A toy motor drives a crown gear at right angles, and the small gear on the motor's shaft is missing. Distances run forward from the motor's front face.

- Motor shaft: 2 mm, plain, 9.5 mm long. The motor's bearing boss fills the first 1.6 mm.
- Motor: 12,300 rpm free, 3.5 mN m at stall, both directions.
- Crown gear: 38 teeth, module 0.5, 20 degree pressure angle. Its teeth lie 6.2 to 7.3 mm forward, with crests 1.7 mm and roots 2.75 mm from the motor's axis.
- Reduction wanted: 4.75.
- Another gear passes 4.1 mm from the axis on the far side.
- It is fitted by hand, with no glue, key or screw, and must not slip at stall.
- It should run quietly, with light grease.
- 60,000 a year.

A reduction of 4.75 from 38 teeth fixes the count at 8. So few teeth of standard form are undercut at the root, so the profile is shifted outward by 0.3 module. The tips then reach 2.55 mm from the axis, 0.2 mm short of the crown's roots.

The gear is injection moulded in PA6, which is quiet at motor speed and stretches without cracking. That matters for the bore: at 1.94 mm it is 0.06 mm under the shaft, a 3 % stretch, with only 0.55 mm of wall under the tooth roots. The press fit alone must carry 3.5 mN m, and it should be tested for slip after ageing.

The tooth load is small: 3.5 / 2 = 1.75 N at stall. The length of 5 mm is therefore set by grip on the shaft, and leaves margin at both ends of the crown's 1.1 mm face. That holds only if the pinion stops in the right place, and it has no stop of its own. Pushed home to the bearing boss, it would rub there and cover only 0.4 mm of the crown's face. So it is pressed on against a slotted spacer, 1.9 mm thick, which is then pulled out. The pinion then lies 3.5 to 8.5 mm forward, and reaches 2.7 mm past the crown's face behind and 1.2 mm in front. The teeth have no draft, so they mesh alike as long as they cover that face.

The part in build123d (millimetres):

```python
"""Pinion. z runs forward from its rear end, which goes onto the shaft first and stops 3.5 mm forward of the motor's front face."""

import math
from build123d import *

DRAFT = 0.6
LEAN = math.tan(math.radians(DRAFT))
SIDES = (1, -1)
MODULE, SHIFT, BACKLASH = 0.5, 0.3, 0.04
MOTOR_TEETH = 8
PINION_L = 5
PINION_BORE = 1.94


def polar(r, degrees):
    return r * math.cos(math.radians(degrees)), r * math.sin(math.radians(degrees))


def outline(points, inset=0):
    """A polygon; a third number at a corner rounds it."""
    with BuildSketch() as sketch:
        Polygon(*[p[:2] for p in points], align=None)
        for x, y, radius in (p for p in points if len(p) == 3):
            fillet(sketch.vertices().sort_by_distance((x, y, 0))[0], radius)
        if inset:
            offset(amount=-inset, kind=Kind.INTERSECTION)
    return sketch.sketch


def prism(plane, shape, height, draft=0, mode=Mode.ADD):
    """Extrudes a sketch or an outline from a plane; with draft it narrows away from that plane."""
    face = (shape if isinstance(shape, Sketch) else outline(shape)).face()
    face = plane * (face if face.normal_at().Z * height > 0 else -face)
    if not draft:
        return extrude(face, abs(height), mode=mode)
    near = face.outer_wire()
    far = near.offset_2d(-abs(height) * math.tan(math.radians(draft)), kind=Kind.INTERSECTION)
    return add(Solid.make_loft([near, far.moved(Pos(face.normal_at() * abs(height)))], ruled=True), mode=mode)


def turned(profile, plane=Plane.XY, at=(0, 0), mode=Mode.ADD):
    """Revolves an (r, z) profile about the normal of a plane."""
    origin = plane.from_local_coords(at)
    section = Plane(origin, x_dir=plane.x_dir, z_dir=-plane.y_dir) * outline(profile).face()
    return revolve(section, Axis(origin, plane.z_dir), mode=mode)


def bore(plane, at, d, depth, lead_in=0, straight=False):
    """A hole from a plane, with a chamfer at its mouth; a deep one narrows, so that its core pin draws."""
    mouth = [(d / 2 + lead_in, 0), (d / 2, math.copysign(lead_in, depth))] if lead_in else [(d / 2, 0)]
    end = d / 2 - (0 if straight or abs(depth) <= 3 else abs(depth) * LEAN * 1.15)
    return turned([(0, 0), *mouth, (end, depth), (0, depth)], plane, at, Mode.SUBTRACT)


PRESSURE = math.radians(20)


def half_tooth(teeth, shift, radius):
    """Half the angle, in radians, that an involute tooth spans at a radius."""
    pitch_r = MODULE * teeth / 2
    at = math.acos(min(pitch_r * math.cos(PRESSURE) / radius, 1))
    thickness = MODULE * (math.pi / 2 + 2 * shift * math.tan(PRESSURE)) - BACKLASH
    return thickness / (2 * pitch_r) + math.tan(PRESSURE) - PRESSURE - math.tan(at) + at


def spur(teeth, shift, addendum=1.05):
    """A gear's outline, with round roots. Wheels have a tooth on x, pinions (shifted outward) a gap."""
    pitch_r = MODULE * teeth / 2
    root, tip = pitch_r + MODULE * (shift - 1.25), pitch_r + MODULE * (shift + addendum)
    start = pitch_r * math.cos(PRESSURE)

    def flank(k, side, radius):
        return polar(radius, 360 * (k + 0.5 * (shift > 0)) / teeth + side * math.degrees(half_tooth(teeth, shift, radius)))

    with BuildSketch() as sketch:
        with BuildLine():
            for k in range(teeth):
                for side in SIDES:
                    ThreePointArc([flank(k, side, r) for r in (start, (start + tip) / 2, tip)])
                Line(flank(k, -1, tip), flank(k, 1, tip))
                ThreePointArc(flank(k, 1, start), flank(k + 0.5, 0, root), flank(k + 1, -1, start))
        make_face()
    return sketch.sketch


with BuildPart() as pinion:
    prism(Plane.XY, spur(MOTOR_TEETH, SHIFT, 0.8), PINION_L)
    bore(Plane.XY, (0, 0), PINION_BORE, PINION_L, 0.2, straight=True)

result = pinion.part
```
